This shaft links the load brake of an anchor winch to its slip clutch. Datum: midway between its two bearings, x to the right.

- Bearings: 12 mm bushes from x ±55 to ±61.
- Right: a brake disc from 61.5 and a cam collar ending at 93 turn with the shaft; a wheel with a 12 mm bore runs free between them. An M10 lock nut, 11.4 high, follows, with 1 mm to take up wear.
- Left: clutch discs at −61.5 to −66.5 and −82.5 to −87.5 turn with it, with a free 12 mm bore pinion between. Disc springs and a washer (10.2 mm smallest bore) reach −92.5, then the same nut, with 1 mm for wear.

You choose how discs and collar are driven; their bores will follow. Torque is 4.2 N m, clamping up to 600 N, and the pinion pushes 420 N sideways at −77. The cover's inside is at ±119. Salt spray, 10,000 a year.

Bare running surfaces in salt spray point to 316 stainless, turned from bar and ground. The journals are 11.9 mm. The pinion's push bends the shaft most at the left bush: 420 N × 19 mm = 8 N m, or 48 MPa.

Two milled flats, 10.2 mm apart, drive the discs and the collar. They start at x ±61.5, and their inner ends form the shoulders on which the first disc of each pack seats. The 600 N clamp then bears on about 7 mm², near 90 MPa, and never reaches the bushes. The flats just clear the 10 mm ends, so the threads stay whole.

Both ends are alike, 20 mm long with 17 mm of M10 thread. The thick part stops at −86.5 and 88.5, inside the outer clutch disc and the collar, so each nut can follow the wear. Overall length is 215 mm.

The part in CadQuery (millimetres):

```python
"""Brake shaft. It lies along z, which is the winch's x; z = 0 is midway between the bearings."""

import cadquery as cq

SHEET = 3
WALL_IN = 56
WALL_OUT = WALL_IN + SHEET
SHAFT_D = 12
PLAY = 0.1
FLATS = 10.2
JOURNAL_D = SHAFT_D - PLAY
BUSH_FLANGE = 2
PINION_W = 11
FLOAT = 0.5
BUSH_X = WALL_OUT + BUSH_FLANGE
FACE_X = BUSH_X + FLOAT
DISC_T = 5
LINING_T = 2
PINION_FLANGE = 3
PINION_X = -FACE_X - DISC_T - LINING_T
CLUTCH_X = PINION_X - PINION_FLANGE - PINION_W - DISC_T
THREAD_D = 10
STUB_L = 20
BRAKE_SHOULDERS = (CLUTCH_X + 1, 88.5)  # each leaves its nut room to take up wear
BRAKE_SHAFT = (BRAKE_SHOULDERS[0] - STUB_L, BRAKE_SHOULDERS[1] + STUB_L)

left, right = BRAKE_SHAFT
shaft = (
    cq.Workplane("XY", origin=(0, 0, left))
    .circle(THREAD_D / 2)
    .extrude(right - left)
    .edges("%CIRCLE")
    .chamfer(1)
)
journal = (
    cq.Workplane("XY", origin=(0, 0, BRAKE_SHOULDERS[0]))
    .circle(JOURNAL_D / 2)
    .extrude(right - left - 2 * STUB_L)
)
shaft = shaft.union(journal)
for start, end in ((left, -FACE_X), (FACE_X, right)):
    flats = (
        cq.Workplane("XY", origin=(0, 0, start))
        .pushPoints([(-(FLATS / 2 + 1), 0), (FLATS / 2 + 1, 0)])
        .rect(2, SHAFT_D)
        .extrude(end - start)
    )
    shaft = shaft.cut(flats)

result = shaft
```
